On top of a servo motor, an electronics box must turn by hand 90° each way from its middle position, and this part is the fixed pivot under it. It stands on a milled seat 28 mm square, with M3 threads at the corners of a 19 mm square round a 12 mm cable opening. The box has a 16 mm bore from 9.5 to 19.6 above the seat, a locking screw with a 2 mm point at 12, and above the bore a stop tooth 90° wide, up to 24.5. A cable with a plug 7.2 x 4.1 passes through in a sleeve 10 mm outside; water must stay out, and 20,000 are made a year.

Flange, pivot and stop come in one A380 die casting, of which only the stem and the top of the collar under it are turned.

The flange is 26 square and 5.5 thick. A 19 mm collar carries the box at 9.5, and the stem above it is 15.94, so it turns in the bore with 0.06 play. A tooth 90° wide stands on the stem; with the box's own 90° it leaves 180° of travel.

Two grooves share the stem. The lower one, 2.4 wide, takes the locking screw's point, which holds the box down at any angle. The upper one takes a 1.5 mm O-ring, and the screw lies outside it. A third groove, in the underside, seals the flange inside its four screws.

The bore narrows upward to 9.6, so the sleeve is gripped and the plug still passes.

The model, in build123d:

```python
"""Module foot."""

import functools
import math
from build123d import *

CORE_DRAFT = 2
STOCK = 0.5  # on machined faces of the castings
GLAND_W = 2
GLAND_DEPTH = 1.15
LEAD_IN = 0.5


def windmill(x, y):
    """Four places, a quarter turn apart."""
    return [(x, y), (-y, x), (-x, -y), (y, -x)]


CLEAR = {3: 3.4, 4: 4.5, 5: 5.5, 6: 6.6}
FOOT, FOOT_T, FOOT_SCREWS, FOOT_COLLAR_D, FOOT_COLLAR_TOP = 26, 5.5, 19, 19, 9.5
STEM_D, STEM_L, STEM_BORE, STEM_PLAY, STEM_GLAND, SET_SCREW_Z = 16, 10, 9.6, 0.06, 6, 2.5
TRACK_D, TRACK_W = 14.4, 2.4  # groove for the set screw's point
MODULE_SWIVEL = (-90, 90)
STOP_H = 5
STOP_R = 5.3
UP = (Align.CENTER, Align.CENTER, Align.MIN)


def polar(radius, degrees):
    return radius * math.cos(math.radians(degrees)), radius * math.sin(math.radians(degrees))


def grid(pitch):
    return windmill(pitch / 2, pitch / 2)


def outline(corners, plane=Plane.XY):
    """A face through corners (x, y) or (x, y, radius)."""
    points = [c[:2] for c in corners]
    if sum(a[0] * b[1] - a[1] * b[0] for a, b in zip(points, points[1:] + points[:1])) < 0:
        points.reverse()
    with BuildSketch(plane) as sketch:
        Polygon(*points, align=None)
        for corner in corners:
            if len(corner) > 2 and corner[2]:
                fillet(sketch.vertices().sort_by_distance((*corner[:2], 0))[0], corner[2])
    return sketch.sketch


def section(corners):
    """Half a round part's section, from corners (diameter, z) or (diameter, z, radius)."""
    return outline([(c[0] / 2, *c[1:]) for c in corners], Plane.XZ)


def rounded(width, height, radius, plane, at=(0, 0)):
    with BuildSketch(plane) as sketch:
        with Locations(at):
            RectangleRounded(width, height, radius)
    return sketch.sketch


FOOT_ORING = 16
STEM_TOP = FOOT_COLLAR_TOP + STEM_L
STOP_TOP = STEM_TOP + STOP_H
STEM_PATH = [(STEM_D - STEM_PLAY - 2 * LEAD_IN, STOP_TOP), (STEM_D - STEM_PLAY, STOP_TOP - LEAD_IN), (STEM_D - STEM_PLAY, FOOT_COLLAR_TOP), (FOOT_COLLAR_D + 1, FOOT_COLLAR_TOP)]


def stop_tooth(outside, root, top, middle):
    """Two such teeth fill what the module's swivel leaves of a turn."""
    half = (360 - MODULE_SWIVEL[1] + MODULE_SWIVEL[0]) / 4
    with BuildPart() as part:
        with BuildSketch(Plane.XY.offset(root)):
            Circle(outside / 2)
            Circle(STOP_R, mode=Mode.SUBTRACT)
            Polygon((0, 0), polar(outside, middle - half), polar(outside, middle + half), align=None, mode=Mode.INTERSECT)
        extrude(amount=top - root, taper=1)
    return part.part


@functools.cache
def module_foot_casting():
    with BuildPart() as part:
        extrude(rounded(FOOT, FOOT, 3.5, Plane.XY), FOOT_T, taper=CORE_DRAFT)
        revolve(section([(0, FOOT_T), (FOOT_COLLAR_D + 0.3, FOOT_T), (FOOT_COLLAR_D, FOOT_COLLAR_TOP + STOCK), (STEM_D + 1.2, FOOT_COLLAR_TOP + STOCK), (STEM_D + 0.8, STEM_TOP - 1), (STEM_D - 1, STEM_TOP), (0, STEM_TOP)]), Axis.Z)
        add(stop_tooth(STEM_D + 0.8, STEM_TOP - 1, STOP_TOP, 180))
        revolve(section([(0, 0), (STEM_BORE + 1.4, 0), (STEM_BORE, STEM_TOP), (0, STEM_TOP)]), Axis.Z, mode=Mode.SUBTRACT)
        revolve(section([(FOOT_ORING - 0.6, 0), (FOOT_ORING + 3.6, 0), (FOOT_ORING + 3.4, GLAND_DEPTH), (FOOT_ORING - 0.4, GLAND_DEPTH)]), Axis.Z, mode=Mode.SUBTRACT)
        with Locations(*grid(FOOT_SCREWS)):
            Cone(CLEAR[3] / 2 + 0.25, CLEAR[3] / 2 - 0.1, FOOT_T, align=UP, mode=Mode.SUBTRACT)
    return part.part


STEM_GROOVES = [(STEM_D - 2 * GLAND_DEPTH, FOOT_COLLAR_TOP + STEM_GLAND, GLAND_W), (TRACK_D, FOOT_COLLAR_TOP + SET_SCREW_Z - TRACK_W / 2, TRACK_W)]  # floor, lower flank, width

with BuildPart() as part:
    add(module_foot_casting())
    revolve(section([(STEM_PATH[0][0], STOP_TOP + 1), *STEM_PATH, (STEM_PATH[-1][0], STOP_TOP + 1)]), Axis.Z, mode=Mode.SUBTRACT)
    for floor, start, width in STEM_GROOVES:
        revolve(section([(floor, start), (STEM_D + 1, start), (STEM_D + 1, start + width), (floor, start + width)]), Axis.Z, mode=Mode.SUBTRACT)

result = part.part
```
